- Job: a loose stop that lets a robot's turret turn a little over 180° each way. The turret's striker swings it against one of two pads.
- Datum: the pivot axis at the seat on the base. The pivot is a Ø16 shoulder screw with 20.9 mm clear under its head.
- The turret axis is parallel, 210 mm away. The striker sweeps radii 128 to 164 mm about it, from 7 mm above the seat upward; the turret's underside is at 24 mm.
- Plug heads on the turret reach radius 128 mm, so stay within 82 mm of the pivot.
- Two urethane pads, 44 mm long: their faces pass 16 mm from the pivot, lean 30° either side of the line to the turret axis, and are centred 40 mm along.
- Worst blow: about 40 kN (estimate), some 50 mm from the pivot, with a pad behind it.
- Spatter and dust; 300 a year.

The dog must lie flat on either pad and still reach into the striker's path. A symmetrical tapered plate does both: a 16 mm radius round the pivot, matching the pads' offset, and a 10 mm radius at the nose, 70 mm away. The tip is then 80 mm out, inside the 82 mm limit.

It is 20 mm thick. That leaves 0.9 mm of end play under the screw head, 4 mm to the turret, and 13 mm of height for the striker to hit.

The blow lands about 10 mm from the pad's centre, where the plate is 25 mm wide: 40,000 × 10 / (20 × 25² / 6) = 190 N/mm². S355 of this thickness yields at about 345.

The outline is flat with no pockets, so it is laser cut from plate. Only the pivot hole needs accuracy, and it is drilled and reamed to 16 mm. Zinc plating keeps rust off where paint would be knocked away.

CAD program (CadQuery, mm):

```python
"""Stop dog."""

import math
import cadquery as cq

DOG_T = 20
DOG_REACH = 70
DOG_ROOT = 16
DOG_NOSE = 10
DOG_PIVOT = 16

# the flanks are tangent to both rounds; this is the direction of the right flank's normal
normal = math.asin((DOG_NOSE - DOG_ROOT) / DOG_REACH)
nx, ny = math.cos(normal), math.sin(normal)

# the striker swings it against one pad or the other, so that the turret has more than a full turn
dog = (
    cq.Workplane("XY")
    .moveTo(DOG_NOSE * nx, -DOG_REACH + DOG_NOSE * ny)
    .lineTo(DOG_ROOT * nx, DOG_ROOT * ny)
    .threePointArc((0, DOG_ROOT), (-DOG_ROOT * nx, DOG_ROOT * ny))
    .lineTo(-DOG_NOSE * nx, -DOG_REACH + DOG_NOSE * ny)
    .threePointArc((0, -DOG_REACH - DOG_NOSE), (DOG_NOSE * nx, -DOG_REACH + DOG_NOSE * ny))
    .close()
    .extrude(DOG_T)
    .faces(">Z")
    .workplane(origin=(0, 0, DOG_T))
    .hole(DOG_PIVOT)
)

result = dog
```
